Design the vertical shaft that a robot's arm turns on. Heights are from the mid-plane of its worm wheel.

- Bearings 25 x 42 x 9 mm, at -16 to -7 and +9 to +18 mm.
- Worm wheel, 25 mm bore, between them. It drives through a slotted tolerance ring, 25 x 10 mm with 23.5 mm bore, from -4 to +6 mm.
- Encoder ring of 25 mm bore, at -20 to -17.5 mm.
- Fixed collar, 28.8 mm bore, top at +23 mm; O-ring 26.4 x 1.5 mm at +20.6 mm.
- Arm pedestal: a 50 mm socket, seat at +30 and rim at +24 mm, with four M4 screws from above on radius 21 mm, at 95 and 155 degrees to either side of the stop pin.
- A 4 mm stop pin on the same radius hangs into the collar.
- Eight wires pass up the middle.
- Tilting load 70 N m. Outdoor use. 40 a year.

Everything here is concentric, so the shaft is turned from 7075 bar, with a 14 mm bore for the wires.

The worst section is at the upper bearing, where the full 70 N m bends a tube of 25 by 14 mm: 70,000/1,383 = 51 MPa. The strong alloy leaves a wide margin there.

The upper bearing butts on a 28.4 mm shoulder, which also carries the O-ring's groove. Lower bearing, wheel and upper bearing stack against it, and a circlip groove just under the lower bearing holds them. A shallow groove of 23.5 mm keeps the tolerance ring in place between wheel and shaft.

At the top, a flange 49.9 mm across and 6.5 mm thick centres the pedestal in its socket. It is tapped M4 right through and has one reamed hole for the stop pin. Its underside clears the collar by 0.5 mm. The shaft's lower end runs on at 25 mm for the encoder ring.

The part in CadQuery (millimetres):

```python
"""Yaw shaft."""

import math
import cadquery as cq


def ring(radius, angles):
    """Points on a bolt circle about Z."""
    return [(radius * math.cos(math.radians(a)), radius * math.sin(math.radians(a))) for a in angles]


WIDE_FIT = 0.06
SEAT = 0.01
YAW_MESH = 184
YAW_BEARING, YAW_BEARINGS, YAW_SEAL = (25, 42, 9), (9, -16), 20.6
BAND_BORE, BAND = 23.5, (-4, 6)  # the tolerance ring that lets the yaw wheel slip
STOP_PIN_D = 4
STOP_PIN = (0, 21)
YAW_RING_Z = 164
PEDESTAL_SEAT = 214
PEDESTAL_SCREWS = ring(21, (-5, -65, -115, -175))


def groove(r, root, z0, z1):
    """Corners of a groove in a turned outline."""
    return (r, z0), (root, z0), (root, z1), (r, z1)


r, top, low = (YAW_BEARING[0] + SEAT) / 2, YAW_BEARINGS[0] + YAW_BEARING[2], YAW_BEARINGS[1]
z0, z1 = YAW_RING_Z - YAW_MESH, PEDESTAL_SEAT - YAW_MESH  # z = 0 at the mesh
flange = 25 - WIDE_FIT

outline = [
    (7, z0 + 1), (8, z0),
    (r - 0.3, z0), (r, z0 + 0.3),
    *groove(r, 11.95, low - 1.3, low),
    *groove(r, BAND_BORE / 2, BAND[0] - 0.1, BAND[1] + 0.1),
    (r, top), (14.2, top),
    *groove(14.2, 13.2, YAW_SEAL - 1, YAW_SEAL + 1),
    (14.2, 23.5), (flange, 23.5),
    (flange, z1 - 0.5), (flange - 0.5, z1),
    (8, z1), (7, z1 - 1),
]

shaft = cq.Workplane("XZ").polyline(outline).close().revolve(360, (0, 0, 0), (0, 1, 0))

# Threads at their major diameter
shaft = shaft.faces(">Z").workplane(origin=(0, 0, 0)).pushPoints(PEDESTAL_SCREWS).hole(4)

# Reamed hole for the stop pin
d = STOP_PIN_D - 0.02
shaft = shaft.faces(">Z").workplane(origin=(0, 0, 0)).pushPoints([STOP_PIN]).cskHole(d, d + 0.6, 90)

result = shaft
```
